Two plastic covers stand end to end on a drone's flat aluminium deck, and hose water must stay out from under them. Please design the seal.

Take the deck's centre line as x = 0, with y towards the tail. The deck's corners are at (±72, -318), (±88, -130) and (±88, 177) mm. The covers' 2 mm rims run about 2 mm inside that edge, and the covers meet at y -9.5. They stop 1.7 mm above the deck on eight bosses of 10 mm diameter, at (±52, -270), (±66, -40), (±66, 22) and (±66, 140).

Under the covers sit a computer case, 108 x 124 mm about y -100, and a radio, 88 x 84 mm about y 100. Both are screwed straight to the deck. The covers come off for service. 10,000 a year.

The covers are thin plastic on four screws each, so the seal must be soft enough not to bow them between screws. Closed-cell foam does that and doesn't soak up water. A 2.5 mm sheet pressed to the 1.7 mm gap is squeezed by about a third.

It is one flat piece, cut on a steel-rule die. The outline follows the deck's edge, and along the sides the band is 10 mm wide, so the rims land within it. Two windows clear the computer and the radio. Between them a cross band, 26 mm wide, lies under the joint where the covers meet and seals both ends at once.

Holes of 10.4 mm drop over the eight bosses. They locate the gasket while the covers go on, and the foam widens round them so that it isn't cut through.

The part in CadQuery (millimetres):

```python
"""Cover gasket."""

import cadquery as cq

SIDES = (-1, 1)


def both(points): return [(s * x, *rest) for x, *rest in points for s in SIDES]


DECK = [(73, -319), (89, -130), (89, 178)]
GASKET_T = 2.5
COVER_SCREWS, HOOD_SCREWS = both([(52, -270), (66, -40)]), both([(66, 22), (66, 140)])


def mirrored(half): return [*half, *((-x, *rest) for x, *rest in half[::-1])]


GASKET_WINDOWS = [mirrored(half) for half in ([(42, -305), (42, -255), (68, -245), (78, -130), (78, -55), (56, -52), (56, -22)],
                                              [(56, 4), (56, 34), (78, 37), (78, 125), (56, 128), (56, 164)])]
GASKET_HOLES = COVER_SCREWS + HOOD_SCREWS

gasket = (
    cq.Workplane("XY")
    .polyline(mirrored(DECK)).close()
    .offset2D(-1)
    .extrude(GASKET_T)
    .edges("|Z").fillet(11)
)
for window in GASKET_WINDOWS:
    gasket = gasket.cut(
        cq.Workplane("XY").polyline(window).close().extrude(GASKET_T).edges("|Z").fillet(5)
    )
gasket = gasket.cut(
    cq.Workplane("XY").pushPoints(GASKET_HOLES).circle(10.4 / 2).extrude(GASKET_T)
)

result = gasket
```
